Carry a vacuum actuator on the side of a turbocharger.

- Axes: x along the actuator's rod, z along the turbocharger's shaft. Datum: the shaft's axis, in the plane of the compressor's rear joint.
- Fixing points: two M6 bolts in that plane, at (0, −62) and (59, −19), with their heads on the turbine side.
- The actuator's flat base stands at x = 74 and faces the shaft. Its rod runs at y = −52.9, 14.5 mm from the joint toward the turbine. Two M5 studs sit 18 mm either side of the rod, and a 9 mm neck surrounds it.
- The line of an oil-drain bolt crosses the actuator's base plane near y = −6, 16 mm from the joint; a key must reach it.
- Load: 190 N along the rod. The engine shakes it at up to 150 Hz.
- Air at 120 °C, road splash. Yearly need: 100,000.

The two bolts and the actuator's base lie in planes at right angles, so one bend joins them. I use 3 mm DC01 sheet, pierced, notched, bent and cut off in a progressive die, then zinc plated against splash.

The rod's pull acts 13 mm from the middle of the bolted leg. Over a bend 68 mm wide that gives 24 MPa (190 x 13 / 102), so strength is easy and stiffness sets the shape. The bolted leg is therefore broad: it runs the full width of the bend and narrows only toward the far bolt. I estimate about 250 Hz with the actuator fitted, against 150 Hz from the engine; a shake test must confirm it.

The upright leg has 5.5 mm holes for the studs and a 9.4 mm hole for the neck. One lower corner is cut back by 13 mm, since the square corner would stand in the key's way to the drain bolt. That leaves nearly 6 mm round the bolt's line, enough for a slim extension bar. The inside of the bend has a 3 mm radius, one thickness, which mild sheet takes without cracking.

The part in CadQuery (millimetres):

```python
"""Bracket. x runs along the rod, z along the shaft toward the compressor.
The origin is on the shaft's axis; the compressor's rear joint, the brief's datum, lies at z = 66."""

from math import asin, cos, degrees, radians, sin
import cadquery as cq


def polar(r, angle):
    return (r * cos(radians(angle)), r * sin(radians(angle)))


def spaced(count, first):
    return [first + 360 * k / count for k in range(count)]


CRANK_ANGLE = 286
CRANK_R = 36
LEVER_ARM = 21
STROKE = 12
LEVER_SWING = degrees(asin(STROKE / 2 / LEVER_ARM))
COLD_JOINT = 66
ROD_ANGLE = -10
CAN_AT = 74
ROD_Z = 51.5
CAN_STUDS = 18
BRACKET_T = 3
GUIDE_D = 9
CRANK_ON_ROD = polar(CRANK_R, CRANK_ANGLE - ROD_ANGLE)
ROD_Y = CRANK_ON_ROD[1] - LEVER_ARM * (1 + cos(radians(LEVER_SWING))) / 2
BRACKET_Y, BRACKET_LOW, BRACKET_CORNER = (ROD_Y - 26, -11), 41, 13  # the corner is cut off for the drain bolt's socket
BRACKET_BOLTS = [polar(62, a - ROD_ANGLE) for a in spaced(5, 44)[3:]]
BRACKET_BEND = CAN_AT - 2 * BRACKET_T
BRACKET = [(BRACKET_BEND, BRACKET_Y[1]), (50, BRACKET_Y[1], 6), (38, -36, 20), (14, -50, 20), (-9, -52, 3), (-9, -71, 6), (30, BRACKET_Y[0], 10), (BRACKET_BEND, BRACKET_Y[0])]


def outline(points):
    """A polygon; a third number rounds that corner."""
    corners = [p[:2] for p in points]
    sketch = cq.Sketch().polygon(corners + corners[:1])
    for x, y, *radius in points:
        if radius:
            sketch = sketch.reset().vertices(cq.selectors.NearestToPointSelector((x, y, 0))).fillet(radius[0])
    return sketch.reset()


plate = cq.Workplane("XY", origin=(0, 0, COLD_JOINT)).placeSketch(outline(BRACKET)).extrude(-BRACKET_T)

side = [
    (BRACKET_BEND - 0.1, COLD_JOINT),
    (BRACKET_BEND - 0.1, COLD_JOINT - BRACKET_T),
    (CAN_AT - BRACKET_T, COLD_JOINT - BRACKET_T, BRACKET_T),
    (CAN_AT - BRACKET_T, BRACKET_LOW),
    (CAN_AT, BRACKET_LOW),
    (CAN_AT, COLD_JOINT, 2 * BRACKET_T),
]
flange = (
    cq.Workplane("XZ", origin=(0, BRACKET_Y[1], 0))
    .placeSketch(outline(side))
    .extrude(BRACKET_Y[1] - BRACKET_Y[0])
)

part = plate.union(flange)
part = part.edges("|X").edges("<Z").edges(">Y").chamfer(BRACKET_CORNER)
part = part.edges("|X").edges("<Z").edges("<Y").fillet(4)

bolt_holes = (
    cq.Workplane("XY", origin=(0, 0, COLD_JOINT))
    .pushPoints(BRACKET_BOLTS)
    .circle(6.6 / 2)
    .extrude(-BRACKET_T)
)
can_holes = (
    cq.Workplane("YZ", origin=(CAN_AT, ROD_Y, ROD_Z))
    .pushPoints([(-CAN_STUDS, 0), (CAN_STUDS, 0)])
    .circle(5.5 / 2)
    .extrude(-BRACKET_T)
)
guide_hole = (
    cq.Workplane("YZ", origin=(CAN_AT, ROD_Y, ROD_Z))
    .circle((GUIDE_D + 0.4) / 2)
    .extrude(-BRACKET_T)
)

result = part.cut(bolt_holes).cut(can_holes).cut(guide_hole)
```
